- When an overload magnetises a pole, this hinged plate is pulled in and its tail knocks a trip bar.
- Datum: the hinge axis, a 2 mm pin; y to the supply end, z out of the panel.
- Hinge supports: inner faces 12 mm apart. A return spring, 3.2 mm outside, is wound round the pin between them.
- Pole: a flat face 11 mm across, centred at y -11, z 2. The armature lands on it after turning 11°.
- Rest: a 2 mm pin at y 2.1, z -7 stops the tail.
- Trip bar: its near face is at y 5.3, z -8.6. It must be pushed 0.7 mm toward +y.
- The tripping current is set on each breaker during its test, by changing the air gap.
- Available torque: about 19 N mm.
- Indoors, -5 to 40 °C; 300,000 a year, three in each breaker.

Soft steel serves twice here. DC01 carries the flux, and the tail stays where the tester bends it. Bending the tail against its rest pin changes the air gap, and so the tripping current, with no adjusting screw.

The piece is folded from 1.6 mm strip. The pole plate is 11 mm wide with a rounded end, so it covers the round pole. At rest it stands 11 × sin 11° = 2.1 mm off at the pole's centre.

The tail is 6.6 mm wide and reaches 10.5 mm below the hinge, past the trip bar. At the bar it moves about 1.7 mm. It needs 0.6 mm to touch and 0.7 mm to push, so about 0.4 mm is spare.

Two ears fold down to the hinge pin, 11.6 mm over their outsides, with 0.2 mm free at each support. Notches separate their bends from the pole plate. The 2.1 mm holes are drilled in line after folding.

The model, in FreeCAD:

```python
"""Armature. Drawn pulled in. At rest its soft tail lies on a brass pin, and is bent there on the test bench to set the air gap and so the tripping current."""

from math import cos, radians, sin, tan
import FreeCAD as App
import Part
from FreeCAD import Vector

PLAY = 0.1
DASHPOT_Y = 120
REST_PIN = Vector(133.1, 39.5, 0)
HINGE, HINGE_D, HINGE_GAP, ARMATURE_T, PULL_IN, EAR_X = Vector(131, 46.5, 0), 2, 2, 1.6, 11, 6


def swung(point, pivot, angle):
    return pivot + App.Rotation(Vector(0, 0, 1), angle).multVec(Vector(*point) - pivot)


def outline(corners, r):
    """A blank through corners (u, v) of radius r, or (u, v, own radius)."""
    points = [Vector(c[0], c[1], 0) for c in corners]
    bends = []
    for i, p in enumerate(points):
        radius = (*corners[i], r)[2]
        before = (p - points[i - 1]).normalize()
        after = (points[(i + 1) % len(points)] - p).normalize()
        half_turn = before.getAngle(after) / 2
        setback = radius * tan(half_turn)
        middle = p + (after - before).normalize() * (radius / cos(half_turn) - radius)
        bends.append((radius, p - before * setback, middle, p + after * setback))
    edges = []
    for i, (radius, start, middle, end) in enumerate(bends):
        edges.append(Part.LineSegment(bends[i - 1][3], start).toShape())
        if radius > 0:
            edges.append(Part.Arc(start, middle, end).toShape())
    return Part.Face(Part.Wire(edges))


def formed(plane, points, t, r, width):
    """Strip of thickness t bent clockwise along a centre line, with inside radius r."""
    points = [Vector(*p) for p in points]
    along = [(q - p).normalize() for p, q in zip(points, points[1:])]
    normals = [Vector(-d.y, d.x, 0) for d in along]
    outside, inside = [], []
    for i, p in enumerate(points):
        n1, n2 = normals[max(i - 1, 0)], normals[min(i, len(normals) - 1)]
        side = (n1 + n2) * (t / 2 / (1 + n1.dot(n2)))
        bent = 0 < i < len(points) - 1
        outside.append((p.x + side.x, p.y + side.y, r + t if bent else 0))
        inside.append((p.x - side.x, p.y - side.y, r if bent else 0))
    strip = outline(outside + inside[::-1], 0).extrude(Vector(0, 0, width))
    strip.Placement = plane
    return strip


t, x, z, neck = ARMATURE_T, EAR_X - 2 * PLAY - ARMATURE_T / 2, HINGE_GAP + ARMATURE_T / 2, 3.3
back, pole = REST_PIN.x - HINGE.x + (HINGE_D + t) / 2, DASHPOT_Y - HINGE.x
corner = (back - z * sin(radians(PULL_IN))) / cos(radians(PULL_IN))

half = [(5.5, pole - 5.5, 5.4), (5.5, -4.4), (neck, -4.4), (neck, -3, 0)]
plate = outline(half + [(-u, *rest) for u, *rest in half[::-1]], 0.7).extrude(Vector(0, 0, t))
plate.translate(Vector(0, 0, HINGE_GAP))

yz = App.Placement(Vector(-neck, 0, 0), App.Rotation(Vector(1, 1, 1), 120))
tail = formed(yz, [(-3, z), (corner, z), swung((back, -10.5), Vector(), PULL_IN)], t, t / 2, 2 * neck)

xz = App.Placement(Vector(0, 2, 0), App.Rotation(Vector(1, 0, 0), 90))
ears = formed(xz, [(-x, -2.5), (-x, z), (x, z), (x, -2.5)], t, t / 2, 4.6)

bore = Part.makeCylinder(HINGE_D / 2 + PLAY / 2, 2 * EAR_X, Vector(-EAR_X, 0, 0), Vector(1, 0, 0))
armature = plate.multiFuse([tail, ears]).cut(bore).removeSplitter()

result = armature
Part.show(result)
```
